To empty a pool robot, its owner opens one of two covers, front or rear, and lifts out the filter below. Seen from floor and centre, the cover turns at y 140, z 83 in two chassis ears, x ±120.5 to ±123.7, each with a 6.4 mm hole and a 4.3 mm slot leading out at 45°; it opens 32.5° and must come off by hand, but neither shut nor fully open. It carries a push latch on two screws at x ±18, z 211, seated at y 118, holds down a filter whose top is at z 205, y 68 to 110, and closes onto the side housings and the chassis's end wall at y 131, with corner shelves at z 91 to 93, while the pump's suction of about 5 kPa pulls it inward; it lives in sun and chlorine, and 60,000 are needed a year.

The cover is a large visible skin in the sun, so it is ASA, moulded with 2.5 mm walls and drawn along y.

The hinge needs no loose parts. Two 6 mm pins have flats 4 mm apart, set at 57°. They line up with the 45° slots only when the cover is 12° open. There it lifts off; shut or fully open, the pins are too wide for the slots.

Two ribs at x ±90 end about half a millimetre above the filter's top, so with the cover shut the filter can't lift far off its inlet. A lip along the lower edge closes the gap to the end wall and shelves, or the pump would draw past the filter.

Two bosses inside take the latch's screws, and a window in the top edge leaves its pad free. Rows of blind pockets run under the brow.

CAD program (CadQuery, mm):

```python
"""Filter cover."""

import cadquery as cq
from math import acos, atan2, cos, radians, sin, sqrt, tan

DRAFT, WALL, SEAM, PLAY = 0.6, 2.5, 0.3, 0.3
PILOT = {2.9: 2.3, 3.5: 2.7, 4.2: 3.3}  # cored holes for thread-forming screws
BOSS = {2.9: 6.5, 3.5: 7.5, 4.2: 9}
TUB_Y = 131
NICHE_X = 138
CORNER_Y = 118
ARCHES = {
    0: ([(0, 245), (45, 244), (88, 240), (135, 216), (167, 177), (191, 140)], 0),
    37: ([(0, 245), (45, 244), (88, 239.5), (135, 215.5), (166.5, 176.5), (190, 139)], -0.15),
    55: ([(0, 254), (45, 252), (91, 245), (138, 218), (167, 177), (189, 138.5)], -0.15),
    90: ([(0, 251), (44, 249), (89, 241), (135, 214), (164, 174), (185, 135.5)], 0.1),
    124: ([(0, 245), (43, 243.5), (86, 236), (129, 208), (158, 168), (179, 130)], 0.4),
    145: ([(0, 233), (41, 232), (78, 222), (115, 191), (141, 154), (160, 119)], 0.7),
    161: ([(0, 209), (36, 206), (68, 198), (102, 167), (123, 136), (138, 108)], 0.85),
}
BROW = (5, 3)
HOUSING_X = (55.6, 158.2)
COVER_X = 160.3
HINGE_Y = 140
HINGE_Z = 83
TIP_ROUND = 6.5
HINGE_PIN = 6
HINGE_FLATS = 4
HINGE_X = 123.7
KEYHOLE_WAY, COVER_UNHOOKS = 45, 12  # the pins leave their keyholes only with the cover this far open
LIP_Z = (91.1, 93.1)
COVER_SEAM = [(44.5, 275), (44.5, 241.5, 4), (60, 234, 12), (61, 163, 10), (100, 162, 25), (134, 109, 6)]
LATTICE_FOOT, LATTICE_SLOPE, LATTICE_DEPTH, CELL, CELL_RIB = (149.5, 91), 1.27, 10, (17, 8), 1.8
SCOOP_X = 36
SCOOP_Y = 60
LATCH_HALF = 29
LATCH_END = 87
LATCH_SCREW = (18, 118, 211)
FILTER_Z = (31, 205)
HOLD_DOWN = (90, 97)


def slope(length, draft=DRAFT):
    return abs(length) * tan(radians(draft))


def polar(r, angle, centre=(0, 0)):
    return centre[0] + r * cos(radians(angle)), centre[1] + r * sin(radians(angle))


def box(u0, u1, v0, v1, r=0):
    return [(u0, v0, r), (u1, v0, r), (u1, v1, r), (u0, v1, r)]


def flipped(corners, side=-1):
    return [(side * u, *rest) for u, *rest in corners]


def symmetric(half):
    return [*half, *flipped([c for c in half if c[0]])[::-1]]


def contour(corners, grow=0):
    """Lines and arcs round corners (u, v, radius), set out by grow."""
    points = [cq.Vector(*c[:2]) for c in corners]
    turn = 1 if sum(a.cross(b).z for a, b in zip(points, points[1:] + points[:1])) > 0 else -1
    bends = []
    for k, corner in enumerate(corners):
        into, out = (points[k] - points[k - 1]).normalized(), (points[(k + 1) % len(points)] - points[k]).normalized()
        normals = cq.Vector(into.y + out.y, -into.x - out.x) * turn
        point = points[k] + normals * (grow / (1 + into.dot(out)))
        if len(corner) < 3 or not corner[2]:
            bends.append([point])
            continue
        r = max(corner[2] + (grow if into.cross(out).z * turn > 0 else -grow), 0.25)
        half = acos(into.dot(out)) / 2
        bends.append([point - into * (r * tan(half)), point + (out - into).normalized() * (r * (1 / cos(half) - 1)), point + out * (r * tan(half))])
    runs = [run for a, b in zip(bends, bends[1:] + bends[:1]) for run in (a, [a[-1], b[0]]) if len(run) > 1]
    return [[(p.x, p.y) for p in run] for run in runs]


def point(axis, u, v, w):
    return cq.Vector(*{"x": (w, u, v), "y": (u, w, v), "z": (u, v, w)}[axis])


def wire(*runs):
    return cq.Wire.assembleEdges([cq.Edge.makeLine(*run) if len(run) == 2 else cq.Edge.makeThreePointArc(*run) for run in runs])


def wedge(arc):
    """An arc, closed by two lines that meet behind it."""
    start, middle, end = arc
    back = start + end - middle
    return wire(arc, [end, back], [back, start])


def lofted(axis, *levels):
    """A solid along an axis, ruled between outlines: each level is (outline, place on the axis)."""
    rings = [[[point(axis, *p, w) for p in run] for run in outline] for outline, w in levels]
    faces = [cq.Face.makeFromWires(wire(*ring)) for ring in (rings[0], rings[-1])]
    for lower, upper in zip(rings, rings[1:]):
        for a, b in zip(lower, upper):
            if len(a) == 2:
                faces.append(cq.Face.makeFromWires(cq.Wire.makePolygon([*a, *b[::-1]], close=True)))
            else:
                # the round side is the only face between both arcs
                sides = cq.Solid.makeLoft([wedge(a), wedge(b)], True).Faces()
                faces.extend(f for f in sides if sum(e.geomType() == "CIRCLE" for e in f.Edges()) == 2)
    return cq.Workplane(obj=cq.Solid.makeSolid(cq.Shell.makeShell(faces)))


def stepped(axis, corners, *levels):
    """One outline, set out by a size at each level: (grow, place on the axis)."""
    return lofted(axis, *[(contour(corners, grow), w) for grow, w in levels])


def pad(axis, corners, root, tip, draft=DRAFT, grow=0):
    """An extrusion that narrows from root to tip."""
    return stepped(axis, corners, (grow, root), (grow - slope(tip - root, draft), tip))


def slab(axis, corners, root, tip, grow=0):
    return pad(axis, corners, root, tip, 0, grow)


def handed(tool):
    return tool.newObject([tool.val(), tool.mirror("YZ").val()])


def arch(x, inset):
    points, lean = ARCHES[abs(x)]
    full = [cq.Vector(0, y, z) for y, z in flipped(points[:0:-1]) + points]
    ways = [(full[min(k + 1, len(full) - 1)] - full[max(k - 1, 0)]).normalized() for k in range(len(full))]
    across = cq.Vector(x - inset * lean * (1 if x > 0 else -1), 0, 0)
    crown = [p + across + cq.Vector(0, w.z, -w.y) * (inset * sqrt(1 - lean**2)) for p, w in zip(full, ways)]
    y, z = crown[-1].y, crown[-1].z
    skirt = [(y + BROW[0], z - BROW[1]), (y + BROW[0] + 8, 60 - inset)]
    lower = [crown[-1], *[across + cq.Vector(0, y, z) for y, z in skirt + flipped(skirt)[::-1]], crown[0]]
    spline = cq.Edge.makeSpline(crown, parameters=[float(k) for k in range(len(crown))])
    return cq.Wire.assembleEdges([spline, *[cq.Edge.makeLine(a, b) for a, b in zip(lower, lower[1:])]])


def skin(inset=0):
    """The body that covers and housings are cut from: latch channel, its flanks, crown and shoulders, with creases between."""
    right = [(37, 55), (55, 90, 124), (124, 145, 161)]
    spans = [*[tuple(-x for x in span[::-1]) for span in right[::-1]], (-37, 0, 37), *right]
    faces = [f for span in spans for f in cq.Solid.makeLoft([arch(x, inset) for x in span]).Faces() if f.BoundingBox().xlen > 1]
    ends = [cq.Face.makeFromWires(arch(x, inset)) for x in (spans[0][0], spans[-1][-1])]
    return cq.Workplane(obj=cq.Solid.makeSolid(cq.Shell.makeShell([*faces, *ends])))


def cover_sides(inset=0):
    corners = symmetric([(COVER_X - inset, 0), (COVER_X - inset - slope(240), 240)])
    return cq.Workplane("XY", origin=(0, 0, 40)).polyline(corners).close().extrude(250)


def lattice_y(z):
    return LATTICE_FOOT[0] + (z - LATTICE_FOOT[1]) * LATTICE_SLOPE


def above_lattice(back):
    corners = [(0, 70), (lattice_y(70) - back, 70), (lattice_y(170) - back, 170), (260, 290), (0, 290)]
    return cq.Workplane("YZ", origin=(-170, 0, 0)).polyline(corners).close().extrude(340)


def cover_outline(grow=0):
    tip_y = HINGE_Y - TIP_ROUND
    tip_z = HINGE_Z - TIP_ROUND / tan(atan2(LATTICE_SLOPE, 1) / 2)
    corners = [*COVER_SEAM, (tip_y, tip_z, TIP_ROUND), (tip_y + 80 * LATTICE_SLOPE, tip_z + 80), (235, 275)]
    edge, side = HOUSING_X[0] + 0.2, grow + slope(170 - HOUSING_X[0]) - SEAM  # it follows the housings' draft
    return stepped("x", corners, (side, -170), (grow, -edge), (grow, edge), (side, 170))


def latch_window(grow=0):
    corners = [(HOUSING_X[0] + 18, 30), (SCOOP_X, SCOOP_Y), (LATCH_HALF + 0.7, SCOOP_Y), (LATCH_HALF + 0.3, LATCH_END + 0.5, 8)]
    return slab("z", symmetric(corners), 228, 280, grow)


def lattice_cells():
    """Four staggered rows of scale-shaped pockets under the brow, which follow its edge."""
    stations = [(x, LATTICE_FOOT[1] + (points[-1][0] + BROW[0] + 1 - LATTICE_FOOT[0]) / LATTICE_SLOPE - CELL_RIB) for x, (points, _) in ARCHES.items()]
    edge = lambda x: next(z0 + (z1 - z0) * (abs(x) - x0) / (x1 - x0) for (x0, z0), (x1, z1) in zip(stations, stations[1:]) if abs(x) <= x1)
    floor, cells = above_lattice(LATTICE_DEPTH - 3.5), cq.Workplane("XY")
    for row in range(4):
        z0 = LATTICE_FOOT[1] + WALL + row * CELL[1]
        top = lambda x: min(z0 + CELL[1] - CELL_RIB, edge(x))
        for column in range(9):
            x0 = (column - row % 2 / 2) * CELL[0] + CELL_RIB / 2
            x1 = x0 + CELL[0] - CELL_RIB
            while x1 > x0 and top(x1) < z0 + 2:
                x1 -= 1
            if x1 > x0 + 4:
                r0, r1 = (min(top(x) - z0 - 1.2, (x1 - x0) / 3) for x in (x0, x1))
                corners = [(x0, z0, r0), (x1, z0, r1), (x1, top(x1), 0.6), (x0, top(x0), 0.6)]
                cell = pad("y", corners, lattice_y(z0 + CELL[1]), lattice_y(z0) - LATTICE_DEPTH).cut(floor, clean=False)
                cells.add(handed(cell) if x0 > 0 else cell)
    return cells


def cover_lip():
    """Closes the gap to the chassis and its corner shelves, so that the pump draws through the filters."""
    housing, edge = HOUSING_X[1] - WALL, HINGE_Y - TIP_ROUND + 0.1
    plan = symmetric([(NICHE_X - 9.9, TUB_Y, 6), (NICHE_X, CORNER_Y + 0.5), (housing - 0.35, CORNER_Y + 0.5), (housing - 0.15, edge), (housing + 1.6, edge), (housing + 1.6, HINGE_Y + 4)])
    return slab("z", plan, 80, 100).intersect(pad("y", box(-160, 160, *LIP_Z), HINGE_Y + 4, CORNER_Y), clean=False)


def across_hinge(way, half, start, end):
    """A strip through the hinge's axis, at that angle above the horizontal."""
    return [polar(side, way + 90, polar(along, way, (HINGE_Y, HINGE_Z))) for along, side in ((start, -half), (end, -half), (end, half), (start, half))]


def make_filter_cover():
    foot_y, foot_z = LATTICE_FOOT
    (screw_x, seat_y, screw_z), (rib_x, rib_y) = LATCH_SCREW, HOLD_DOWN
    mid_skin = skin(WALL / 2)

    under = (
        cq.Workplane("YZ", origin=(-170, 0, 0))
        .polyline([(120, 60), (120, foot_z - 0.5), (foot_y, foot_z), (lattice_y(160), 160), (260, 60)])
        .close()
        .extrude(340)
        .intersect(cover_sides(WALL), clean=False)
    )
    room = skin(WALL).intersect(cover_sides(WALL), clean=False).intersect(above_lattice(LATTICE_DEPTH), clean=False)

    rib = pad("y", box(rib_x - 1.1, rib_x + 1.1, FILTER_Z[1] - 0.1, 260), 147, rib_y).intersect(mid_skin, clean=False)

    lug = [(HINGE_Y - 5.5, HINGE_Z - 5.5, 5.4), (HINGE_Y + 5.5, HINGE_Z - 5.5, 5.4), (foot_y - 4, foot_z + 1.5), (HINGE_Y + 3, foot_z + 1.5), (HINGE_Y - 5.5, HINGE_Z + 5, 3)]
    flats = (
        cq.Workplane("YZ", origin=(100, 0, 0))
        .polyline(across_hinge(KEYHOLE_WAY + COVER_UNHOOKS, HINGE_FLATS / 2, -5, 5))
        .close()
        .extrude(40)
    )
    pin_r, root, tip = HINGE_PIN / 2, HINGE_X + 1, HINGE_X - 5
    pin = (
        cq.Workplane("XY", origin=(0, HINGE_Y, HINGE_Z))
        .polyline([(root, 0), (root, pin_r), (tip + 0.4, pin_r), (tip, pin_r - 0.4), (tip, 0)])
        .close()
        .revolve(360, (0, 0), (1, 0))
        .intersect(flats, clean=False)
    )

    boss_r = (BOSS[3.5] + 0.5) / 2
    boss = (
        cq.Workplane("XY", origin=(screw_x, 0, screw_z))
        .polyline([(0, 150), (boss_r, 150), (boss_r - slope(150 - seat_y), seat_y), (0, seat_y)])
        .close()
        .revolve(360, (0, 0), (0, 1))
        .intersect(mid_skin, clean=False)
    )
    # The cored hole of a thread-forming screw, with its lead-in
    pilot_r = PILOT[3.5] / 2 + 0.05
    pilot = (
        cq.Workplane("XY", origin=(screw_x, 0, screw_z))
        .polyline([(0, seat_y), (pilot_r + 0.4, seat_y), (pilot_r, seat_y + 0.5), (pilot_r - slope(15, 0.52), seat_y + 15), (0, seat_y + 15)])
        .close()
        .revolve(360, (0, 0), (0, 1))
    )

    return (
        skin()
        .intersect(cover_sides(), clean=False)
        .intersect(cover_outline(-SEAM), clean=False)
        .cut(under, clean=False)
        .cut(room, clean=False)
        .cut(latch_window(SEAM), clean=False)
        .cut(lattice_cells(), clean=False)
        .union(cover_lip(), clean=False)
        .union(handed(rib), clean=False)  # ribs hold the filter on its inlet
        .union(handed(slab("x", lug, HINGE_X + PLAY, HINGE_X + PLAY + 3)), clean=False)
        .union(handed(pin), clean=False)  # hinge pins with flats
        .union(handed(boss), clean=False)
        .cut(handed(pilot), clean=False)
    )


result = make_filter_cover()
```
